- The cutter of a small smoothing plane, laid bevel down on a 45 degree bed.
- Width 31.75 mm, the trade width. It must hold an edge in hardwood and hone on ordinary stones, many times over.
- Distances up the blade from the edge: the bed's support begins at 8 mm. A clamp screw with a 7.8 mm head stands at 38.8 mm, and the blade must lift off over it. A chip breaker on the upper face is held from below at 53 mm by an 8 mm screw with a 12 mm head, and must be resettable as the cutter wears. A tooth 4 mm wide comes through at 65 mm.
- The tooth moves the blade by its chip breaker, 1.4 mm up and 2.3 mm down past the clamp screw. The blade also swings 1.5 degrees to each side.
- The owner levels it by pushing its top end, which may reach 140 mm.
- Edge load: 150 N, level, towards the heel.
- 1,500 a year, plus spares.

O1 tool steel takes a keen edge, hardens simply and hones on common stones. I cut the blank by laser from strip, rough the bevel while soft, harden it and then grind faces and bevel, so the finished edge is never softened by cutting.

Thickness is 1.8 mm. Of the 150 N, 106 N presses square to the blade, 8 mm beyond its support: 106 x 8 over a section modulus of 17 mm³ is 50 MPa. The bevel is 25 degrees, which leaves 20 degrees of clearance on this bed.

One slot, 8.2 mm wide and reaching up to 99 mm, passes the clamp screw's head, the breaker screw and the tooth. Its long upper part lets the breaker be reset as the edge wears back. A 14 mm eye at its lower end lets the breaker screw's 12 mm head through, so the two plates part without taking the screw out. Below the eye, 17 mm of solid steel remains for sharpening. At 125 mm long, the top stands free for a push.

CAD program (FreeCAD, mm):

```python
"""Iron."""

import FreeCAD as App
import Part
from FreeCAD import Vector

iron_w, iron_t, iron_l = 31.75, 1.8, 125
iron_shoulder, iron_top_w, slot_w, slot_top = 98, 18, 8.2, 99
bevel, eye_s, eye_d = 25, 24, 14


def blade_outline(start, shoulder, end, top_w, corner):
    """The iron's blank: parallel up to the shoulder, then tapered."""
    half = [(start, iron_w / 2), (shoulder, iron_w / 2), (end, top_w / 2)]
    points = [Vector(x, -y, 0) for x, y in half] + [Vector(x, y, 0) for x, y in half[::-1]]
    outline = Part.makePolygon(points + points[:1])
    blank = Part.Face(outline).extrude(Vector(0, 0, -iron_t))
    for x, radius in ((shoulder, 20), (end, corner)):
        edges = [
            e for e in blank.Edges
            if e.BoundBox.ZLength > iron_t / 2 and abs(e.CenterOfMass.x - x) < 0.1
        ]
        blank = blank.makeFillet(radius, edges)
    return blank


iron = blade_outline(0, iron_shoulder, iron_l, iron_top_w, 1)

# The slot runs from the middle of the eye to its round end
r = slot_w / 2
z = -iron_t - 1
a = Vector(eye_s, -r, z)
b = Vector(slot_top - r, -r, z)
c = Vector(slot_top - r, r, z)
d = Vector(eye_s, r, z)
slot_wire = Part.Wire([
    Part.makeLine(a, b),
    Part.Arc(b, Vector(slot_top, 0, z), c).toShape(),
    Part.makeLine(c, d),
    Part.makeLine(d, a),
])
slot = Part.Face(slot_wire).extrude(Vector(0, 0, iron_t + 2))
eye = Part.makeCylinder(eye_d / 2, iron_t + 2, Vector(eye_s, 0, z))
iron = iron.cut(slot).cut(eye)

bevel_cut = Part.makeBox(20, 40, 5, Vector(-10, -20, -5))
bevel_cut.rotate(Vector(0, 0, 0), Vector(0, 1, 0), bevel)

result = iron.cut(bevel_cut).removeSplitter()
Part.show(result)
```
